A lifter is steered by a long handle with a control box at its end, and this is the member between pivot and box. From the pivot as datum, the box's flat back meets the member's axis at 681 mm, its normal tilted 20 degrees upwards. A 6 mm index plate, reaching 62 mm from the pivot, is welded to one side; with it and two 1 mm washers the member fills a 48 mm fork. It turns on a bush of 16 mm press diameter. Stops lie 21 mm below the pivot, in front and behind, and must end the swing just past 0 and 60 degrees. Behind the pivot only 45 mm is free. The worst moment is 245 N m. A 7 mm cable has to reach the box under cover. 120 are made yearly.

The fork leaves 40 mm for the member, and the cable wants a hollow one, so it is square tube, 40 x 3 mm in S355. 245 N m on its 4660 mm³ gives about 53 MPa.

Both ends are just saw cuts. The front is mitred 20 degrees, so the box's back lies flat on it for welding. The tail is cut so that its face lies 20 mm from the pivot, the same as the tube's underside, and turned 60 degrees to it. When the handle is folded to 60 degrees, that face lies level 1 mm above the rear stop, just as the underside lies above the front one at 0; the tail's corner touches 1.7 degrees further on. The tail's longest corner is 40 mm from the pivot and stays within the free 45.

The cable enters by a 14 mm hole with a grommet, 124 mm from the pivot and well clear of the index plate. The 16 mm bore is reamed after welding, in line with the plate.

CAD program (CadQuery, mm):

```python
"""Handle arm. Mitred for the control box, and at its tail for the folding stop."""

from math import radians, sin, tan
import cadquery as cq

PIVOT_BUSH_D = 16
HANDLE_RISE, HANDLE_FOLD, HANDLE, HANDLE_R, HANDLE_L = 10, 60, 40, 6, 681
HANDLE_WALL, HANDLE_ENTRY, GROMMET_HOLE_D = 3, 124, 14
HANDLE_TAIL = HANDLE / 2 / sin(radians(HANDLE_FOLD))
BOX_FACING = 30
HANDLE_MITRE = BOX_FACING - HANDLE_RISE


def square_tube(size, wall, radius, start, length):
    return (
        cq.Workplane("YZ", origin=(start, 0, 0))
        .rect(size, size)
        .extrude(length)
        .edges("|X")
        .fillet(radius)
        .faces("<X or >X")
        .shell(-wall)
    )


# Side view between the two slanted ends, taller than the tube
tail_run = HANDLE / tan(radians(HANDLE_FOLD))
mitre_run = HANDLE * tan(radians(HANDLE_MITRE))
side = (
    cq.Workplane("XZ")
    .polyline([
        (-HANDLE_TAIL + tail_run, -HANDLE),
        (HANDLE_L + mitre_run, -HANDLE),
        (HANDLE_L - mitre_run, HANDLE),
        (-HANDLE_TAIL - tail_run, HANDLE),
    ])
    .close()
    .extrude(HANDLE, both=True)
)

arm = square_tube(HANDLE, HANDLE_WALL, HANDLE_R, -HANDLE, HANDLE_L + 2 * HANDLE).intersect(side)

# Pivot bush through both walls, cable entry through the +Y wall only
pivot = cq.Workplane("XZ").circle(PIVOT_BUSH_D / 2).extrude(HANDLE, both=True)
entry = (
    cq.Workplane("XZ", origin=(HANDLE_ENTRY, HANDLE / 2 + 1, 0))
    .circle(GROMMET_HOLE_D / 2)
    .extrude(HANDLE_WALL + 2)
)

result = arm.cut(pivot).cut(entry)
```
